The last bending link of a robot wrist, held from one side. Datum: where the two axes cross; x toward the tool, y along the bend axis.

- Bend gearbox output: face at y -100, 130 mm across, centred over 5 mm, twelve M10 on 104.
- Flange gearbox: case face at x 172, body 148 across back to x 155, twelve M8 on 170.
- Three spur gears link them: module 2, with 26, 39 and 26 teeth, 15 wide, at x 0, 65 and 130, between y -123 and -138. They run in grease under a flat cover at y -140.
- At x 130 a 44 mm bearing sleeve comes in from the gears' side. Its shaft turns the flange gearbox through two mitre gears, whose axes meet at x 130, y 0.
- The gear at x 0 sits on a shaft in a 32 mm bearing, between y -110 and -119. The one at x 65 turns on a 15 mm pin, pressed into a hole 14 mm deep.
- The wrist's barrel, 192 mm across about y, turns inside this link by ±125°.
- Peak torque at the bend: 3.2 kN m.
- Slurry; 60 a year.

One cheek has to carry everything and also hold the gears, so the screws of the bend joint sit in the floor of the gear room. That floor is 19 mm thick, and their heads are sunk 10.5 mm to clear the gears.

This decides the material. To hold 3.2 kN m by friction of 0.15, each M10 needs 3,200 / (12 x 0.052 x 0.15) = 34 kN. Under a bare head, 106 mm², that is 320 N/mm². The 18 mm counterbores have no room for washers, and cast aluminium would yield. Ductile iron holds it.

The shape is a tapered cheek joined by a bridge to a round nose for the flange gearbox. Nose and bridge start at x 99, 3 mm clear of the barrel. It is sand-cast round one core, which forms the room behind the flange gearbox. The gear room, 21 mm deep, and the seats are milled from three sides.

The cheek's inner face is left as cast, with draft. Sunk straight into it, the recess for the bend gearbox would be only 3.1 to 4.5 mm deep, not 5. So the recess has a raised ring round it, 150 mm across, cast with 3 mm to spare and milled down to y -95. That is 1 mm clear of the gearbox's case.

The model, in build123d:

```python
"""Swing housing."""

import functools
import math
from typing import NamedTuple
from build123d import *

PITCH = {3: 0.5, 4: 0.7, 5: 0.8, 6: 1, 8: 1.25, 10: 1.5, 12: 1.75, 16: 2, 20: 2.5, 24: 3}
CLEARANCE = {3: 3.4, 4: 4.5, 5: 5.5, 6: 6.6, 8: 9, 10: 11, 12: 13.5, 16: 17.5, 20: 22, 24: 25}
COUNTERBORE = {4: 8, 5: 10, 6: 11, 8: 15, 10: 18, 12: 20, 16: 26}
WASHER = {12: (24, 13, 2.5), 16: (30, 17, 3)}  # ISO 7089, of 300 HV: outside, bore, thick
DRILL_POINT = 140
STOCK = 3  # on the machined faces of castings
LEAD_IN = 0.5
Z_TO_X, Z_TO_Y = Rot(0, 90, 0), Rot(-90, 0, 0)
Z_TO_MINUS_Y = Rot(90, 0, 0)
FLIP = Rot(180, 0, 0)


class Holes(NamedTuple):
    """Like holes. thread: its depth, in a hole drilled to depth; sink: the depth of a counterbore sink_d across."""
    places: list
    d: float
    depth: float
    thread: float = 0
    sink: float = 0
    sink_d: float = 0
    blind: bool = False
    reamed: bool = False
    point: float = DRILL_POINT


class Seat(NamedTuple):
    """A round face or bore, machined depth deep down to its place; inside inner there is no metal. fit: its wall locates. spigot: what stays standing."""
    place: Location
    d: float
    depth: float
    inner: float = 0
    fit: bool = False
    spigot: float = 0


def tapped(places, size, depth):
    return Holes(places, size, depth + 3 * PITCH[size], depth, blind=True)


class Bolts(NamedTuple):
    """A screwed joint. Its places lie on the outer face of the clamped piece, which is thick there; the heads sink into it."""
    places: list
    size: int
    length: float
    thick: float
    sink: float = 0
    standard: str = "ISO4762"
    washer: bool = False

    @property
    def under(self):
        """How far the heads' faces lie under the places."""
        return self.sink - (WASHER[self.size][2] if self.washer else 0)

    def moved(self, by):
        return self._replace(places=[by * p for p in self.places])

    def heads(self, *frames):
        return [f * p * Pos(0, 0, -self.under) for f in frames for p in self.places]

    def clear(self, skin=0):
        """skin: what stands over the face, round a counterbore."""
        wide = WASHER[self.size][0] + 2 if self.washer else COUNTERBORE[self.size] if self.sink else 0
        return Holes([p * Pos(0, 0, skin) for p in self.places], CLEARANCE[self.size], self.thick + skin, sink=self.sink + skin, sink_d=wide)

    def tapped(self, through=0):
        mouths = [p * Pos(0, 0, -self.thick) for p in self.places]
        if through:
            return Holes(mouths, self.size, through, through)
        return tapped(mouths, self.size, math.ceil(self.length + self.under - self.thick + 2 * PITCH[self.size]))

    def bought(self):
        return {"bought": f"{self.standard} M{self.size}x{self.length}"}


def ring_of(pcd, angles, z=0):
    """Places on a pitch circle about z: so many evenly, or at these angles."""
    angles = [360 * (k + 0.5) / angles for k in range(angles)] if isinstance(angles, int) else angles
    return [Rot(0, 0, a) * Pos(pcd / 2, 0, z) for a in angles]


def polar(r, angle):
    return r * math.cos(math.radians(angle)), r * math.sin(math.radians(angle))


def half_section(profile):
    """The face with these corners (radius, height); a third number rounds its corner."""
    corner, edges = [Vector(p[0], 0, p[1]) for p in profile], []
    for k, p in enumerate(profile):
        come, go = (corner[k] - corner[k - 1]).normalized(), (corner[(k + 1) % len(corner)] - corner[k]).normalized()
        back = p[2] * math.tan(math.radians(come.get_angle(go)) / 2) if len(p) > 2 else 0
        edges.append((corner[k] - come * back, come, corner[k] + go * back))
    arcs = [Edge.make_tangent_arc(a, w, b) for a, w, b in edges if a != b]
    return Face(Wire(arcs + [Edge.make_line(edges[k - 1][2], edges[k][0]) for k in range(len(edges))]))


def lathe(profile, place=Location()):
    """The solid of that outline about the z of a place."""
    return Solid.revolve(half_section(profile), 360, Axis.Z).moved(place)


def sleeve(outer, inner, low, high):
    return [(inner / 2, low), (outer / 2, low), (outer / 2, high), (inner / 2, high)]


def drill(*sets):
    """Cuts these holes in the piece that is being built."""
    tools = []
    for h in sets:
        core = (h.d - PITCH[h.d] if h.thread and h.blind else h.d) / 2
        mouth = [(h.sink_d / 2, 1), (h.sink_d / 2, -h.sink), (h.d / 2, -h.sink)] if h.sink else [(h.d / 2, 1)]
        step = [(h.d / 2, -h.thread), (core, -h.thread)] if h.thread and h.blind else []
        tip = core / math.tan(math.radians(h.point / 2))
        end = [(core, -h.depth), (0, -h.depth - tip)] if h.blind else [(core, -h.depth - 1), (0, -h.depth - 1)]
        tool = lathe([(0, 1), *mouth, *step, *end])
        tools += [tool.moved(p) for p in h.places]
    if tools:
        add(tools, mode=Mode.SUBTRACT, clean=False)


def machine(*seats):
    """Cuts these faces and bores in the piece that is being built."""
    add([lathe(sleeve(s.d, s.spigot, 0, s.depth), s.place) for s in seats], mode=Mode.SUBTRACT, clean=False)


def belt_outline(*wheels):
    """The face that a string round these circles (x, y, radius), listed anticlockwise, encloses."""
    normals = []
    for (x0, y0, r0), (x1, y1, r1) in zip(wheels, wheels[1:] + wheels[:1]):
        normals.append(math.degrees(math.atan2(y1 - y0, x1 - x0) - math.acos((r0 - r1) / math.hypot(x1 - x0, y1 - y0))))
    edges = []
    for k, (x, y, r) in enumerate(wheels):
        start, end, (nx, ny, nr) = normals[k - 1], normals[k], wheels[(k + 1) % len(wheels)]
        arc = [Vector(x, y) + Vector(*polar(r, a)) for a in (start, start + (end - start) % 360 / 2, end)]
        edges += [Edge.make_three_point_arc(*arc), Edge.make_line(arc[2], Vector(nx, ny) + Vector(*polar(nr, end)))]
    return Face(Wire(edges))


def drafted(wheels, low, high, place=Location(), draft=2):
    """belt_outline from height low to high, narrowing by the draft on the way."""
    less = abs(high - low) * math.tan(math.radians(draft))
    ends = [belt_outline(*[(x, y, r - d) for x, y, r in wheels]).outer_wire().moved(Pos(0, 0, z)) for z, d in ((low, 0), (high, less))]
    return Solid.make_loft(ends, ruled=True).moved(place)


class Gear(NamedTuple):
    """Involute teeth of 20 degrees; one tooth stands on +x."""
    module: float
    teeth: int
    backlash: float = 0.12

    @property
    def r(self):
        return self.module * self.teeth / 2

    def outline(self, inside=False):
        """The toothed face; inside: the opening of a ring gear, with a gap on +x."""
        m, base = self.module, self.r * math.cos(math.radians(20))
        tip, root = (self.r + 1.25 * m, self.r - m) if inside else (self.r + m, self.r - 1.25 * m)
        involute = lambda r: math.tan(a := math.acos(min(base / r, 1))) - a
        thick = math.pi * m / 2 + (self.backlash if inside else -self.backlash)
        low = max(base, root)
        radii = [low, self.r, tip]
        return toothed([(r, math.degrees(thick / 2 / self.r + involute(self.r) - involute(r))) for r in radii], root, self.teeth, 0.48 * m)


def toothed(flank, root, teeth, fillet=0):
    """A face with teeth whose flank is an arc through three (radius, half angle); where there is room, it runs on inward to a fillet."""
    edges, step, (low, wide), (tip, narrow) = [], 360 / teeth, flank[0], flank[-1]
    foot = math.degrees(fillet / root) if low > root + fillet > root else 0
    for k in range(teeth):
        at = lambda r, a: Vector(*polar(r, k * step + a))
        edges.append(Edge.make_three_point_arc(*[at(r, -a) for r, a in flank]))
        edges.append(Edge.make_three_point_arc(at(tip, -narrow), at(tip, 0), at(tip, narrow)))
        edges.append(Edge.make_three_point_arc(*[at(r, a) for r, a in flank[::-1]]))
        for a, side in ((wide, 1), (step - wide, -1)) if low > root else ():
            edges.append(Edge.make_line(at(low, a), at(root + fillet * bool(foot), a)))
            if foot:
                edges.append(Edge.make_three_point_arc(at(root + fillet, a), at(root + 0.29 * fillet, a + 0.29 * side * foot), at(root, a + side * foot)))
        edges.append(Edge.make_three_point_arc(at(root, wide + foot), at(root, step / 2), at(root, step - wide - foot)))
    return Face(Wire(edges))


class Key(NamedTuple):
    """A parallel key after DIN 6885 (in hollow shafts its low form), on +x of its shaft: sunk deep into it, with 0.2 over its back."""
    shaft: float
    width: float
    height: float
    sunk: float
    length: float

    @property
    def floor(self):
        return self.shaft / 2 - self.sunk

    @property
    def roof(self):
        return self.floor + self.height + 0.2

    def solid(self, middle=0):
        ends = (self.length - self.width) / 2
        shape = belt_outline((ends, 0, self.width / 2), (-ends, 0, self.width / 2))
        return Solid.extrude(shape, (0, 0, self.height)).moved(Pos(self.floor, 0, middle) * Z_TO_X)

    def keyway(self, low, high):
        return Solid.make_box(self.roof, self.width, high - low, Plane((0, -self.width / 2, low)))

    def bought(self):
        return {"bought": f"parallel key DIN 6885 {self.width} x {self.height} x {self.length}", "material": "steel C45", "finish": "steel"}


class Circlip(NamedTuple):
    """A retaining ring after DIN 471: its groove's diameter and width, its thickness, and its width at the back and at the lugs."""
    groove: float
    wide: float
    thick: float
    back: float
    lug: float

    def span(self, z):
        """The groove for a ring that lies from z up."""
        return z + (self.thick - self.wide) / 2, z + (self.thick + self.wide) / 2


CIRCLIPS = {15: Circlip(14.3, 1.1, 1, 2.2, 3.6), 30: Circlip(28.6, 1.6, 1.5, 3.5, 5), 45: Circlip(42.5, 1.85, 1.75, 4.7, 6.7), 55: Circlip(52, 2.15, 2, 5.4, 7.2)}
FOREARM = 1220
FLANGE_OUT = 215


class Reducer(NamedTuple):
    """Cycloidal, with its own pair of main bearings. The case's flange lies from flange_at back; bore: through the carrier."""
    output: float
    body: float
    flange: float
    length: float
    flange_at: float
    flange_thick: float
    bore: float
    race: float  # the main bearings' outside
    bearing: float  # and their section
    gauge: float  # the angle of the gauge cartridge; a quarter turn to each side of it lie the plugs for filling and draining
    notch: float = 0  # from there to the carrier's notch, with the axis at 0
    cover: float = 0  # closes the case's back
    input_seal: float = 0  # the outside of the two lip seals on an input that runs right through

    @property
    def seal(self):
        return max(6, self.bearing / 2)

    @property
    def channel(self):
        """The level of the grease channel, between the seal and the front bearing."""
        return -self.flange_at - self.seal - CHANNEL / 2

    def port(self, turn):
        return Rot(0, 0, self.gauge + turn) * Pos(self.flange / 2, 0, self.channel) * Z_TO_X

    def ports(self):
        return ported([self.port(turn) for turn in (0, 90, -90)], (self.flange - self.race) / 2)


CHANNEL = 4
GREASE_PLUG = (10, 10)


def ported(places, wall):
    """A thread for a plug, nipple or gauge cartridge, and the bore behind it."""
    return [tapped(places, GREASE_PLUG[0], GREASE_PLUG[1] + 3), Holes(places, CHANNEL, wall)]


REDUCER_5 = Reducer(130, 150, 190, 56, 6, 18, 36, 138, 10, 180)
REDUCER_6 = Reducer(125, 148, 190, 42, 5, 20, 48, 136, 10, 90)
RECESS = 5  # centres a reducer's output


def case_bolts(r, pcd, count, size, length, sink=0):
    return Bolts(ring_of(pcd, count, -r.flange_at), size, length, r.flange_thick, sink)


def case_seats(r, place, face, deeper=1, above=STOCK + 1):
    """The face that a reducer's flange lies on, and the bore for its body."""
    back = r.flange_at + r.flange_thick
    return [Seat(place * Pos(0, 0, -back), face, above, r.body - 4 * STOCK),
            Seat(place * Pos(0, 0, -r.length - deeper), r.body, r.length + deeper - back, r.body - 3 * STOCK, True)]


BEARINGS = {"6702": (15, 21, 4), "6002": (15, 32, 9), "6202": (15, 35, 11), "6006": (30, 55, 13), "6009": (45, 75, 16)}  # bore, outside, width
BEARING_FIT = 0.012
SLIDING = 0.02  # the play of what is pushed on or in by hand


def bearing_seat(name):
    """Bored to N7."""
    return BEARINGS[name][1] - BEARING_FIT


OIL_PLUG = (16, 12)  # thread, its length; the room behind the flange gearbox gets its semi-fluid grease through this plug, and is drained through that gearbox's


class Shaft(NamedTuple):
    """From back to front along its axis, with a key near each end. seats: where it is ground to k6; elsewhere it is under its size by under. clips: where its circlips lie."""
    d: float
    bore: float
    back: float
    front: float
    key: Key
    keys: tuple
    seats: tuple
    clips: tuple
    under: float = SLIDING
    widened: float = 0  # its grooves, on their unloaded side

    def grooves(self):
        return [(low, high + self.widened) for low, high in map(CIRCLIPS[self.d].span, self.clips)]

    def rounds(self):
        """Its lengths of one diameter: (diameter, from, to)."""
        marks, lengths = sorted({self.back, self.front, *[z for span in (*self.seats, *self.grooves()) for z in span]}), []
        for low, high in zip(marks, marks[1:]):
            within = lambda spans: any(a <= low and high <= b for a, b in spans)
            d = CIRCLIPS[self.d].groove if within(self.grooves()) else self.d + BEARING_FIT if within(self.seats) else self.d - self.under
            lengths.append((d, lengths.pop()[1] if lengths and lengths[-1][0] == d else low, high))
        return lengths

    def profile(self):
        (r0, z0), *between, (r1, z1) = [(d / 2, z) for d, *ends in self.rounds() for z in ends]
        return [(self.bore / 2, z0), (r0 - LEAD_IN, z0), (r0, z0 + LEAD_IN), *between, (r1, z1 - LEAD_IN), (r1 - LEAD_IN, z1), (self.bore / 2, z1)]


MITRE_BACK, GEAR_SHIM = 32, (20, 4)  # from its apex; the ring behind it, outside and thick, is ground to set the mesh and takes the thrust to the bearing
MITRE_BEARING = MITRE_BACK + GEAR_SHIM[1]
BEVEL_SEAT = MITRE_BEARING + BEARINGS["6202"][2]  # places the circlip of SHAFT_6
SHAFT_6 = Shaft(15, 0, -225, FOREARM - 14, Key(15, 5, 5, 3, 14), (-215, FOREARM - 23), ((FOREARM - BEVEL_SEAT - 0.5, FOREARM - 14),), (FOREARM - BEVEL_SEAT - CIRCLIPS[15].thick,),
                widened=0.5)  # a long shaft in the forearm; only its diameter counts here, which the middle gear's pin shares
BARREL_R = 95
SWING_IN = -100  # y of reducer 5's output face
AXIS_5 = Pos(0, SWING_IN, 0) * Z_TO_MINUS_Y
SWING_GEAR = Gear(2, 26, 0.06)
IDLER_GEAR = Gear(2, 39, 0.06)
IDLER_X = SWING_GEAR.r + IDLER_GEAR.r
SIDE_SHAFT_X, CHEEK_FACE, GEAR_FLOOR = 2 * IDLER_X, -140, 119  # the shafts run along -y, and the floor and what follows are measured along them
CROSS_BEARING = GEAR_FLOOR - BEARINGS["6002"][2]
SIDE_SLEEVE_D, SIDE_FLANGE = 44, (61, 110, 4)  # the side shaft goes in as one with its bearings and mitre gear, in a screwed sleeve; its flange: across, where, thick
SIDE_SCREWS = Bolts(ring_of(53, 4, sum(SIDE_FLANGE[1:])), 4, 12, SIDE_FLANGE[2])
IDLER_PIN_DEEP = 14
SWING_CHEEK, CHEEK_TAPER = [(0, 0, BARREL_R), (SIDE_SHAFT_X, 0, 55)], 13
SWING_RIM = 150  # across the raised ring that gives reducer 5's recess its full depth; the cheek round it stays as cast
GEAR_ROOM = [(0, 0, 66), (SIDE_SHAFT_X, 0, 31)]
COVER_HIGH, COVER_RIM = 12, 4
COVER_LUGS = [polar(75, a) for a in (75, 145, 215, 285)] + [(SIDE_SHAFT_X + x, y) for x, y in (polar(37.5, a) for a in (-55, 55))]
COVER_SCREWS = Bolts([Pos(x, y, COVER_HIGH) for x, y in COVER_LUGS], 5, 16, COVER_HIGH, COVER_HIGH - COVER_RIM)
COVER = Pos(0, CHEEK_FACE, 0) * Z_TO_MINUS_Y
OUTPUT_BOLTS_5 = Bolts(ring_of(104, 12, SWING_IN + GEAR_FLOOR), 10, 25, SWING_IN + GEAR_FLOOR, 10.5)
FLANGE_THICK = 18
AXIS_6 = Pos(FLANGE_OUT - FLANGE_THICK, 0, 0) * Z_TO_X
NOSE_FACE = FLANGE_OUT - FLANGE_THICK - REDUCER_6.flange_at - REDUCER_6.flange_thick
SWING_NOSE = [(0, 99), (33, 99, 10), (72, 128, 60), (95, 160, 30), (95, NOSE_FACE + STOCK), (0, NOSE_FACE + STOCK)]  # radius, x
SWING_ROOM = [(0, 107), (27, 107), (50, 128), (58, 157), (71, 157), (71, 230), (0, 230)]
CASE_BOLTS_6 = case_bolts(REDUCER_6, 170, 12, 8, 20, 9)


def joined(first, *others):
    for other in others:
        first = first.fuse(other)
    return first


def less(first, *others):
    for other in others:
        first = first.cut(other)
    return first


def in_xz(wheels, low, high, draft=2):
    """drafted, with circles (x, z, radius) and heights along y."""
    return drafted([(x, -z, r) for x, z, r in wheels][::-1], low, high, Z_TO_Y, draft)


def roof(place, size=700, draft=1.2):
    """What lies over a roof whose ridge is the x of a place. Cut off a flat face, it gives that its draft to both sides."""
    fall = size / 2 * math.tan(math.radians(draft))
    gable = Wire.make_polygon([(-size / 2, y, z) for y, z in ((0, 0), (size / 2, -fall), (size / 2, 30), (-size / 2, 30), (-size / 2, -fall))])
    return Solid.extrude(Face(gable), (size, 0, 0)).moved(place)


def port(place, wall):
    """A tapped hole through a wall, for an oil plug that lies 2 under its mouth."""
    return Holes([place], OIL_PLUG[0], wall, wall)


@functools.cache
def swing_skin():
    cheek = less(in_xz(SWING_CHEEK, SWING_IN + RECESS, CHEEK_FACE - STOCK, CHEEK_TAPER), roof(Pos(0, SWING_IN + RECESS - 0.5, 0) * Z_TO_Y))
    bridge = in_xz([(119, 0, 20), (122, -30, 20), (149, -15, 26), (149, 15, 26), (122, 30, 20)], SWING_IN - 6, -10, 4)
    rim = lathe(sleeve(SWING_RIM, 0, SWING_IN, SWING_IN + RECESS + STOCK), Z_TO_Y)
    return joined(cheek, rim, bridge, lathe(SWING_NOSE, Z_TO_X))


@functools.cache
def swing_room():
    return lathe(SWING_ROOM, Z_TO_X)


SIDE_SHAFT_AT, IDLER_AT = [Pos(x, 0, 0) * Z_TO_MINUS_Y for x in (SIDE_SHAFT_X, IDLER_X)]
SWING_SEATS = [Seat(AXIS_5 * FLIP * Pos(0, 0, RECESS), SWING_RIM + 10, STOCK + 1), Seat(AXIS_5 * FLIP, REDUCER_5.output, RECESS, 0, True), *case_seats(REDUCER_6, AXIS_6, 2 * BARREL_R + 10, above=16), Seat(COVER * Pos(40, 0, 0), 300, STOCK + 1),
               Seat(Z_TO_MINUS_Y * Pos(0, 0, CROSS_BEARING), bearing_seat("6002"), 12, 0, True), Seat(Z_TO_MINUS_Y * Pos(0, 0, -SWING_IN - 1), 26, 14),
               Seat(SIDE_SHAFT_AT * Pos(0, 0, 26), SIDE_SLEEVE_D, GEAR_FLOOR - 26, 0, True), Seat(IDLER_AT * Pos(0, 0, GEAR_FLOOR - IDLER_PIN_DEEP), SHAFT_6.d, IDLER_PIN_DEEP, 0, True),
               Seat(SIDE_SHAFT_AT * Pos(0, 0, SIDE_FLANGE[1]), SIDE_FLANGE[0] + 0.5, GEAR_FLOOR - SIDE_FLANGE[1], SIDE_SLEEVE_D)]
SWING_OIL = Pos(140, 0, 81) * Rot(0, -36, 0)
SWING_HOLES = [port(SWING_OIL, 38), OUTPUT_BOLTS_5.moved(AXIS_5).clear(), CASE_BOLTS_6.moved(AXIS_6).tapped(), COVER_SCREWS.moved(COVER).tapped(), SIDE_SCREWS.moved(SIDE_SHAFT_AT).tapped()]

with BuildPart() as swing:
    add(swing_skin())
    add(swing_room(), mode=Mode.SUBTRACT)
    machine(*SWING_SEATS)
    add(in_xz(GEAR_ROOM, -GEAR_FLOOR, CHEEK_FACE - 1, 0), mode=Mode.SUBTRACT)
    drill(*SWING_HOLES)

result = swing.part
```
